- Closes the top of a humanoid robot's foot, which is otherwise an open metal tray. 80 a year.
- Datum: the ankle's roll axis, directly below its pitch axis.
- Tray: its rim is 34 mm below the datum and its floor 51 below. It reaches 164 mm ahead and 97 behind. Its sides run straight between corners 116 mm apart at the toe and 96 at the heel, which are rounded to 49 and 35 mm radius, so it is 112 at its widest. Its rim is 3 mm thick.
- Two 2.9 mm thread-forming screws come up through the tray's floor on the centre line, 125 mm ahead and 78 behind. 11 mm of each stands above the floor.
- The shin ends in two plates, 62 mm over their outsides, with ends of 14 mm radius centred 14 above the datum. The foot rolls 20 degrees either way under them, and pitches 45 degrees toe up and 30 toe down. With the toe fully up, a guard on the shin's front comes down to 3 mm below the datum, 45 ahead of it, and slopes forward and up from there at about 30 degrees.
- A heel bar, 66 mm wide, rises from the tray and ends 48 mm behind the datum. Rod ends beside it reach down to 4 mm above the datum.
- It bears no body weight, only knocks and scuffs indoors.

The shoe only has to hide the tray and survive knocks, so it is a thin shell. I print it in nylon powder and paint it: 80 a year is too few for a mould, and the long screw posts inside come with the print.

The outline stands 1 mm outside the tray all round and rests on its rim. From there ruled faces rise to an instep. At the rim the wall is 2.8 mm thick.

The opening on top is 76 × 134 mm. At 20 degrees of roll the lower corner of a shin plate dips about 11 mm, below the shoe's top, but stays about 29 mm from the middle, inside the opening's 38. With the toe fully up, the shin guard's lower edge dips into the opening, and its front passes about 9 mm above the opening's front edge, 72 mm ahead. Behind, the opening ends 14 mm past the heel bar.

Two 10 mm posts reach down to the tray's floor. Each has a 2.2 mm pilot hole, 12 deep, for the 11 mm of screw. No fastener shows from above.

The part in build123d (millimetres):

```python
"""Shoe."""

from build123d import *

TAPPING_PILOT = 2.2  # for a 2.9 screw in nylon
WALL = 2.2
FOOT_DROP = 64
SOLE_T = 8
TRAY_HEIGHT = 22
TRAY_FLOOR = 5
TRAY_Z = SOLE_T - FOOT_DROP
TOE, HEEL_END, TOE_HALF, HEEL_HALF = 165, 98, 59, 49
SHOE_ROWS = ((0, 0, 0, 0), (8, 0, 0.5, 0.5), (13, 0, 3, 2), (17, -0.5, 10, 4), (31, -5, 80, 9))  # height, tilt, set in at the toe and elsewhere
SHOE_OPENING = (38, -72, 62)
SHOE_SCREWS = (-125, 78)
POST = 10
Z = Vector(0, 0, 1)
FAR = 400  # beyond any piece
BASED = (Align.CENTER, Align.CENTER, Align.MIN)


def at(origin, z=Z, x=None):
    """A place, by where its origin lies and where its z and x axes point."""
    return Location(Plane(origin, x_dir=x, z_dir=z))


def outline(*points):
    with BuildSketch(mode=Mode.PRIVATE) as sketch:
        with BuildLine():
            Polyline(*points, close=True)
        make_face()
    return sketch.sketch


def window(x0, x1, y0, y1, corner=0.0):
    with BuildSketch(mode=Mode.PRIVATE) as sketch:
        with Locations(((x0 + x1) / 2, (y0 + y1) / 2)):
            RectangleRounded(abs(x1 - x0), abs(y1 - y0), corner) if corner else Rectangle(abs(x1 - x0), abs(y1 - y0))
    return sketch.sketch


def bored(places, *section):
    """Cuts a hole of the half section (radius, depth) down from each place."""
    cutter = Solid.revolve(Face(Wire.make_polygon([(0, 0, 0), *((r, 0, -depth) for r, depth in section), (0, 0, -section[-1][1])])), 360, Axis.Z)
    with Locations(*places):
        add(cutter, mode=Mode.SUBTRACT)


def drilled(places, d, depth):
    bored(places, (d / 2, 0), (d / 2, depth))


def rounded_outline(*corners):
    """A polygon from corners (x, y, radius)."""
    with BuildSketch(mode=Mode.PRIVATE) as sketch:
        add(outline(*(c[:2] for c in corners)))
        for x, y, radius in corners:
            if radius:
                fillet(sketch.vertices().sort_by_distance((x, y, 0))[0], radius)
    return sketch.sketch


def both_sides(*corners):
    """Corners on the +x side, in order, and their mirror images back again."""
    return (*corners, *((-c[0], *c[1:]) for c in reversed(corners)))


def foot_plan(inset=0.0, toe_inset=None):
    toe = TOE - (inset if toe_inset is None else toe_inset)
    return rounded_outline(*both_sides((TOE_HALF - inset, -toe, 50 - inset), (HEEL_HALF - inset, HEEL_END - inset, 36 - inset)))


def shoe_form(wall):
    top = len(SHOE_ROWS) - 1
    sections = [Pos(0, 0, TRAY_Z + TRAY_HEIGHT + z - wall * (k > 1) - (k == 0) * bool(wall)) * Rot(tilt, 0, 0) * foot_plan(side + wall, toe + wall * (1 + (k == top))) for k, (z, tilt, toe, side) in enumerate(SHOE_ROWS)]
    return Solid.make_loft([s.face().outer_wire() for s in sections], ruled=True)


half, front, back = SHOE_OPENING
with BuildPart() as part:
    add(shoe_form(0) - shoe_form(WALL + 0.6))
    extrude(window(-half, half, front, back, 8), FAR, both=True, mode=Mode.SUBTRACT)
    for y in SHOE_SCREWS:
        post = Pos(0, y, TRAY_Z + TRAY_FLOOR) * Solid.make_cylinder(POST / 2, 80)
        add(post & shoe_form(1.4))
        with Locations((0, y, TRAY_Z + TRAY_FLOOR)):
            Cylinder(POST / 2, TRAY_HEIGHT, align=BASED)
        drilled([at((0, y, TRAY_Z + TRAY_FLOOR), -Z)], TAPPING_PILOT, 12)

result = part.part
```
